Design the door over the battery's way out in the side of an electric transporter. Datum is the door's centre, x lengthways, y up.

- Opening: 496 wide, 412 high, in a 10 mm steel wall. M8 threads at x ±263, y -180, -60 and 190.
- Free wall: to x ±280 and y ±231.
- A steel tray for the emergency stop joins the back at (0, 121). It is 218 x 142 outside and 60 deep, and must be open to the outside.
- The battery plug's handle, 100 wide and 14 thick, lies at (-160, 29), 60 mm behind the wall's outer face. The driver must be able to pull it with the door shut, as it is the main isolator.

Rain and knocks; the door comes off only to change the battery. 12 a year.

Two things must be reachable through a shut door: the stop button and the plug. That makes it a flat plate with two windows, laser-cut from 4 mm S235, which also welds easily to the button's tray.

The plate is 556 x 440 mm. It laps the opening by 30 mm at the sides, where the six screws sit, and by 14 mm above and below. At the sides it stops 2 mm short of the free wall's ends.

The upper window is 200 x 124 mm, so the tray laps it by 9 mm all round for the weld.

The hand hole is 120 x 100 mm with 30 mm corners, centred at (-160, -11). It can hardly go higher, because the tray's lower edge is at y = 50. The handle then shows near its top, with 83 mm below it for the fingers. Between the two windows 20 mm of height remains.

With both windows cut the plate weighs about 6.5 kg.

CAD program (CadQuery, mm):

```python
"""Battery door."""

import cadquery as cq

PAN_L = 200
PAN_H = 124
PAN_Z = 472
COVER_T = 4
DOOR = (556, 440)
DOOR_Z = 331
DOOR_PAN_Z = PAN_Z - 20
HAND_HOLE = (120, 100)
HAND_HOLE_Z = 320
PLUG_Y = -160
CLEAR = {3: 3.4, 5: 5.5, 6: 6.6, 8: 9, 10: 11, 12: 13.5, 16: 17.5}  # ISO 273 clearance holes

DOOR_SCREWS = [(x, y) for x in (-DOOR[0] / 2 + 15, DOOR[0] / 2 - 15) for y in (-180, -60, 190)]


def rounded(w, h, r, at=(0, 0)):
    return cq.Workplane("XY", origin=(*at, 0)).rect(w, h).extrude(COVER_T).edges("|Z").fillet(r)


result = (
    rounded(*DOOR, 20)
    .cut(rounded(PAN_L, PAN_H, 8, (0, DOOR_PAN_Z - DOOR_Z)))
    .cut(rounded(*HAND_HOLE, 30, (PLUG_Y, HAND_HOLE_Z - DOOR_Z)))  # to pull the battery's plug
    .faces(">Z")
    .workplane(origin=(0, 0, COVER_T))
    .pushPoints(DOOR_SCREWS)
    .hole(CLEAR[8])
)
```
